Users correct our balance's span with a mass that stays inside it. The balance weighs to 620 g; make this mass as large as the room sensibly allows. It lies crosswise, and all sizes are from its middle, in the parked position.

- **Parked:** two lifter cheeks, 68.2 mm apart inside and 1.5 mm thick, hold it in 90° notches cut for 4 mm journals.
- **In use:** it sinks 2 mm into a carrier with arms 47 mm apart inside, 1.5 mm thick, and 90° notches for 7 mm journals.
- **Clamp:** two spring fingers, 26 to 31 mm either side, press on the 7 mm journals with 6 N each.
- **Room:** body within 22 mm either side, and a rubber bumper 14.5 mm above the axis. Cover walls are 43 mm either side.

It must come to rest in the same place each time. A strong magnet sits about 100 mm away and must not pull on it. Its mass must not drift with handling or damp air at 10 to 30 °C. 4,000 a year.

A full 620 g in steel, 42 mm long, would be about 48 mm across, and the bumper allows 29 mm. I take a body 28 mm across and 42 mm long. With its journals that is 27 cm³, or 215 g, about a third of full load.

The material is stainless steel 316. It is practically non-magnetic, so the magnet adds no false force, and it does not rust, which would change the mass. Polishing leaves little for dirt to cling to.

Each end steps down twice: 7 mm for the carrier and the spring fingers, then 4 mm for the lifter. Each pair of notches thus has its own journals. A 45° cone stands just inside each notch, with 0.2 mm of play per side. One pair of cones centres the weight in the carrier, the other in the lifter. The tips end 39.5 mm from the middle, 3.5 mm short of the cover.

It is turned from bar, one end at a time.

The model, in FreeCAD:

```python
"""Weight. Drawn upright from its middle, with its axis along z; in the balance it lies crosswise."""

import FreeCAD as App
import Part
from FreeCAD import Vector

SHEET = 1.5
WEIGHT_D = 28
WEIGHT_L = 42
TRUNNION_D = 7
TIP_D, TIP_X = 4, 39.5
CARRIER_X = 25
LIFTER_X = 35.6


def weight_profile():
    """One pair of cones centres it in the carrier, the other in the lifter."""
    r, pin, half, tip = WEIGHT_D / 2, TRUNNION_D / 2, WEIGHT_L / 2, TIP_D / 2
    carrier, lifter = CARRIER_X - SHEET - 0.2, LIFTER_X - SHEET - 0.2
    end = [(r, half - 1), (r - 1, half), (pin + carrier - half, half), (pin, carrier), (pin, lifter - pin + tip), (tip, lifter), (tip, TIP_X - 0.4), (tip - 0.4, TIP_X), (0, TIP_X)]
    return [(a, -z) for a, z in end[::-1]] + end


profile = weight_profile()

points = [Vector(x, 0, z) for x, z in profile]
face = Part.Face(Part.makePolygon(points + points[:1]))
piece = face.revolve(Vector(0, 0, 0), Vector(0, 0, 1), 360)

result = piece
Part.show(result)
```
